Bolted on top of a prosthetic elbow, this flange is the lower half of a joint that the wearer turns by hand. With the elbow's top face as datum, the joint's mid-plane lies at 4.8 mm. There it meets a bronze washer, 42 × 50.4 × 0.76 mm, centred on that plane, and carries a bronze bush of 21 mm outside diameter and 1.8 mm length, flush with it. Clamp bands with 20° flanks grip it from below; the flanks cross 51 mm diameter at 3.0 mm, and the bands' lips are 46 mm inside. The elbow has four M4 threads, ±12 mm fore and aft and ±10.5 mm sideways from the axis. Its top face is only 33 × 34.8 mm: it reaches 17 mm before the axis, 16 mm behind it, 15.5 mm to the outer side and 19.3 mm to the inner. A 4 mm stop pin stands 18.5 mm behind the axis, and a 7 mm wide harness plug passes through the middle. The joint takes 1.3 kN of clamping and up to 56 N m of bending. Yearly need: five.

Only 4.8 mm of height is available for screws, cone and bearing seats, and the bending is high, so I choose 7075 aluminium. The part is turned, with neck, cone and bore in one chucking. Cone and washer seat are hard anodised, because brass and bronze rub there.

A 45.6 mm neck clears the bands, and the cone rises from it to a 51 mm rim. On top, a raised face 41.7 mm across locates the washer from inside. It stands 0.38 mm above the washer's seat, half the washer's thickness, so the two flanges never touch. A 21 mm recess, 1.8 mm deep, takes the bush, and a 16 mm bore passes the harness.

Four countersunk M4 screws lie flush under the joint. The neck overhangs the elbow's top face, so the part tips about that face's edge. At the nearest edge, 15.5 mm from the axis, 56 N m puts about 1.04 kN on each of the two far screws, or 120 MPa, which M4 screws bear easily. The stop pin is pressed into a reamed through-hole.

CAD program (build123d, mm):

```python
"""Turntable. Heights count from the elbow's axis, so the elbow's top face lies at z = 31; x points forward."""

import math
from itertools import pairwise
from typing import NamedTuple
from build123d import *

Z = Vector(0, 0, 1)
CLEARANCES = {2: 2.4, 2.5: 2.9, 3: 3.4, 4: 4.5}
CSK = 2.24  # head of an ISO 10642 screw, in diameters
PRESS = 0.02


class Hole(NamedTuple):
    """A hole from its mouth inward. thread, length: tapped so far; sink: countersink; counter: counterbore (d, depth)."""

    at: tuple
    along: Vector
    d: float
    depth: float
    thread: float = 0
    length: float = 0
    sink: float = 0
    counter: tuple = ()
    reamed: bool = False
    blind: bool = False


def sunk(at, along, m, wall):
    return Hole(at, along, CLEARANCES[m], wall, sink=round(CSK * m, 2))


def reamed(at, along, d, depth, blind=False):
    return Hole(at, along, d, depth, reamed=True, blind=blind)


BAND_LOW = 31.3
BAND_HIGH = 9
FLANGE_D = 51
FLANGE_RIM = 1.8
FLANK = 20
NECK_D = 45.6
PILOT_D = 21
PILOT = 1.8
HARNESS_BORE = 16
CHASSIS_TOP = 31
FRICTION_Z = BAND_LOW + BAND_HIGH / 2
flank = lambda d: FLANGE_RIM + (FLANGE_D - d) / 2 * math.tan(math.radians(FLANK))  # from the friction face to the cone at that diameter
THRUST_WASHER = (42, 50.4, 0.76)
THRUST_Z = [FRICTION_Z + side * THRUST_WASHER[2] / 2 for side in (-1, 1)]
TURNTABLE = [(HARNESS_BORE, CHASSIS_TOP, 0.5), (NECK_D, CHASSIS_TOP, 0.3), (NECK_D, FRICTION_Z - flank(NECK_D)), (FLANGE_D, FRICTION_Z - FLANGE_RIM), (FLANGE_D, THRUST_Z[0], 0.3),
             (THRUST_WASHER[0] - 0.3, THRUST_Z[0]), (THRUST_WASHER[0] - 0.3, FRICTION_Z), (PILOT_D, FRICTION_Z, 0.3), (PILOT_D, FRICTION_Z - PILOT), (HARNESS_BORE, FRICTION_Z - PILOT)]
TURNTABLE_SCREWS = [(x, y) for x in (-12, 12) for y in (-10.5, 10.5)]
TURN_STOP_R = 18.5
TURN_STOP_D = 4
TURNTABLE_HOLES = [sunk((x, y, FRICTION_Z), -Z, 4, FRICTION_Z - CHASSIS_TOP) for x, y in TURNTABLE_SCREWS] + [reamed((-TURN_STOP_R, 0, FRICTION_Z), -Z, TURN_STOP_D - PRESS, FRICTION_Z - CHASSIS_TOP)]


def drill(holes):
    """Sinks the holes into the part that is being built."""
    for h in holes:
        mouth = h.thread or h.d
        steps = [(h.sink / 2, -0.3), (h.sink / 2, 0), (mouth / 2, (h.sink - mouth) / 2)] if h.sink else [(mouth / 2, 0)]
        if h.counter:
            steps = [(h.counter[0] / 2, 0), (h.counter[0] / 2, h.counter[1]), (mouth / 2, h.counter[1])]
        if h.thread and h.blind:
            steps += [(mouth / 2, h.length), (h.d / 2, h.length)]
        steps += [((h.d if h.blind else mouth) / 2, h.depth), (0, h.depth)]
        half = Face(Wire.make_polygon([(r, 0, s) for r, s in [(0, steps[0][1]), *steps]]))
        add(Plane(h.at, z_dir=h.along) * Solid.revolve(half, 360, Axis.Z), mode=Mode.SUBTRACT)


def corners(profile):
    """Radius and place of each corner of a turned profile, with its chamfers."""
    points, out = [Vector(p[0] / 2, p[1]) for p in profile], []
    for k, (p, given) in enumerate(zip(points, profile)):
        out += [p + (points[(k + way) % len(points)] - p).normalized() * given[2] for way in (-1, 1)] if len(given) > 2 else [p]
    return [(p.X, p.Y) for p in out]


def shape(points, radius=0):
    """A sketch through the points, with rounded corners."""
    with BuildSketch() as s:
        Polygon(*(points if sum(a[0] * b[1] - a[1] * b[0] for a, b in pairwise([*points, points[0]])) > 0 else points[::-1]), align=None)
        if radius:
            fillet(s.vertices(), radius)
    return s.sketch


def turn(profile, axis=Axis.Z, mode=Mode.ADD):
    """Revolves a profile of diameters, places and chamfers."""
    plane = Plane.XZ if axis == Axis.Z else Plane.XY if axis == Axis.Y else Plane.YX
    revolve((plane * shape(corners(profile))).faces(), axis, mode=mode)


with BuildPart() as p:
    turn(TURNTABLE)
    drill(TURNTABLE_HOLES)

result = p.part
```
